Two thumb screws keep the battery in a quadcopter's cage. This part carries them under the cage's 2 mm laminate floor.

- The screws are M5 x 0.8, 62 mm apart. Each has a 16 mm knob, which must seat 6 mm below the floor when locked.
- Above the knob is a 3.7 mm neck, 1.3 mm long, with a 3.5 x 1 mm O-ring that must be squeezed to stop shaking loose. The thread follows, up to 7.6 mm from the knob. There sits a 7 mm clip.
- The clip must stop the screw after 3 mm of travel, so that it can't be lost.
- The floor has four 2.9 mm holes for M2.5 x 6 screws from above: two rows 26 mm apart, 7 and 17 mm ahead of the thumb screws' line.
- Over each thumb screw the floor has a 7.6 mm hole, which gives the clip room.
- The floor ends 6 mm behind that line.
- The battery pulls rearward with 45 N in all. One part per aircraft, 150 a year.

The part needs good threads and accurate depths in a small space, so it is milled from 6061 plate and counterbored from both sides.

Its plan is a T. The stem takes the four small screws, and the bar reaches out to the thumb screws and stops 0.5 mm inside the floor's edge. The two ends are 6 mm thick, because the knobs seat there. The middle is cut back to 4 mm: the M2.5 x 6 screws pass 2 mm of floor and use just that depth, and the rest would be dead weight.

At each thumb screw, a 7.6 mm counterbore from above is 1.4 mm deep. The clip starts 1.6 mm above the block's top face, so it meets the counterbore's floor after 3 mm. From below, a 5.3 mm recess 1.3 mm deep squeezes the O-ring round the neck, with a small lead-in. Between them remain 3.3 mm of M5 thread, four turns, for about 23 N of side load.

CAD program (build123d, mm):

```python
"""Latch block. z runs down from the cage's floor."""

from build123d import *

LEAD_IN = 0.5
CAGE_REAR = 116
LATCH_T, LATCH_PAD, LATCH_STEP = 4, 6, 26  # the block, its two ends, and where they begin
LATCH_HOLES = [(x, y) for x in (93, 103) for y in (-13, 13)]
LOCK_HOLES = [(110, -31), (110, 31)]
LOCK_M = 5
LOCK_GLAND = (5.3, 1.3)
LOCK_THREAD = 7.6
CLIP_ROOM = 7.6
LOCK_TRAVEL = 3
CLIP_SEAT = LATCH_PAD - LOCK_THREAD + LOCK_TRAVEL
UP = (Align.CENTER, Align.CENTER, Align.MIN)
Z = Vector(0, 0, 1)


def boss(d, start, way, length, mode=Mode.ADD):
    with Locations(Plane(start, z_dir=way)):
        Cylinder(d / 2, length, align=UP, mode=mode)


def bore(d, start, way, depth):
    boss(d, start, way, depth, Mode.SUBTRACT)


def lead_in(d, start, way, size=LEAD_IN):
    with Locations(Plane(start, z_dir=way)):
        Cone(d / 2 + size, d / 2, size, align=UP, mode=Mode.SUBTRACT)


def block(x, y, z, mode=Mode.ADD):
    with Locations((sum(x) / 2, sum(y) / 2, sum(z) / 2)):
        Box(abs(x[1] - x[0]), abs(y[1] - y[0]), abs(z[1] - z[0]), mode=mode)


def outline(points, plane=Plane.XY, r=0):
    with BuildSketch(plane) as sketch:
        with BuildLine():
            Polyline(*points, close=True)
        make_face()
        if r:
            fillet(sketch.vertices(), r)
    return sketch.sketch


front, bar = LATCH_HOLES[0][0] - 5, LOCK_HOLES[0][0] - 6
stem, reach = LATCH_HOLES[1][1] + 5, LOCK_HOLES[1][1] + 6
half = [(front, stem), (bar - 6, stem), (bar, stem + 6), (bar, reach), (CAGE_REAR - 0.5, reach)]
with BuildPart() as part:
    extrude(outline([(x - LOCK_HOLES[0][0], y) for x, y in half + [(x, -y) for x, y in half[::-1]]], r=4), LATCH_PAD, dir=Z)
    block((-reach, reach), (-LATCH_STEP, LATCH_STEP), (LATCH_T, LATCH_PAD), Mode.SUBTRACT)
    for holes, m in ((LATCH_HOLES, 2.5), (LOCK_HOLES, LOCK_M)):
        with Locations(*[(x - LOCK_HOLES[0][0], y) for x, y in holes]):
            Hole(m / 2)
    for _, y in LOCK_HOLES:
        bore(CLIP_ROOM, (0, y, 0), Z, CLIP_SEAT)
        bore(LOCK_GLAND[0], (0, y, LATCH_PAD), -Z, LOCK_GLAND[1])
        lead_in(LOCK_GLAND[0], (0, y, LATCH_PAD), -Z, 0.3)

result = part.part
```
